Background: a robot's base is bonded to the plant's earth by a strap, which the installer clamps to a bare boss on the base's wall.

Requirements:
- Thread in the boss: M8, through ductile iron 11.7 mm thick at this place.
- Under the head: a washer 8.4 x 16 x 1.6 and the strap's lug, up to 2 mm thick.
- Cables move behind the wall, so nothing may stick out inside, even with no lug fitted.
- A turning part of the robot passes 18 mm above the screw's axis. The head and the tool must be usable below it.
- Fitted and removed with common hand tools, from straight in front.
- One per robot, 500 a year.

A standard ISO 4762 socket screw, M8 x 12, does this, and any workshop has a spare. The length follows from the wall. Without a lug the screw enters 12 - 1.6 = 10.4 mm and stays inside the 11.7 mm of iron. With a 2 mm lug it still holds over 8.4 mm, about one diameter.

The cylindrical head is 13 mm across and 8 mm high, so its upper edge lies 11.5 mm below the passing part. Its 6 mm hexagon socket, 4.4 mm deep, takes a key from the front, where a spanner on an outside hexagon would have to swing towards that part. The tip is chamfered by 0.6 mm to find the thread. Such screws are cold-headed from steel wire, and buying them costs far less than turning 500 a year.

CAD program (build123d, mm):

```python
"""Earth screw."""

import functools
from build123d import *

HEAD = {3: (5.5, 2.5), 4: (7, 3), 5: (8.5, 4), 6: (10, 5), 8: (13, 6), 10: (16, 8), 12: (18, 10), 16: (24, 14)}  # ISO 4762: diameter, key


def turn(profile, plane=Plane.XY, mode=Mode.ADD, blend=None):
    """Revolves (radius, height) corners about the plane's normal. blend: {corner's number: radius}."""
    with BuildSketch(Plane(plane.origin, x_dir=plane.x_dir, z_dir=-plane.y_dir)) as section:
        with BuildLine():
            Polyline(*profile, close=True)
        make_face()
        for k, radius in (blend or {}).items():
            fillet(section.vertices().sort_by_distance(profile[k])[0], radius)
    revolve(section.sketch, Axis(plane.origin, plane.z_dir), mode=mode)


@functools.cache
def make_screw(d, length):
    """ISO 4762"""
    head, socket = HEAD[d]
    tip = min(0.12 * d, 0.6)
    with BuildPart() as screw:
        turn([(0, -length), (d / 2 - tip, -length), (d / 2, tip - length), (d / 2, 0), (head / 2, 0), (head / 2, 0.9 * d), (0.45 * head, d), (0, d)])
        with BuildSketch(Plane.XY.offset(d)):
            RegularPolygon(socket / 2, 6, major_radius=False)
        extrude(amount=-0.55 * d, mode=Mode.SUBTRACT)
    return screw.part


result = make_screw(8, 12)
```
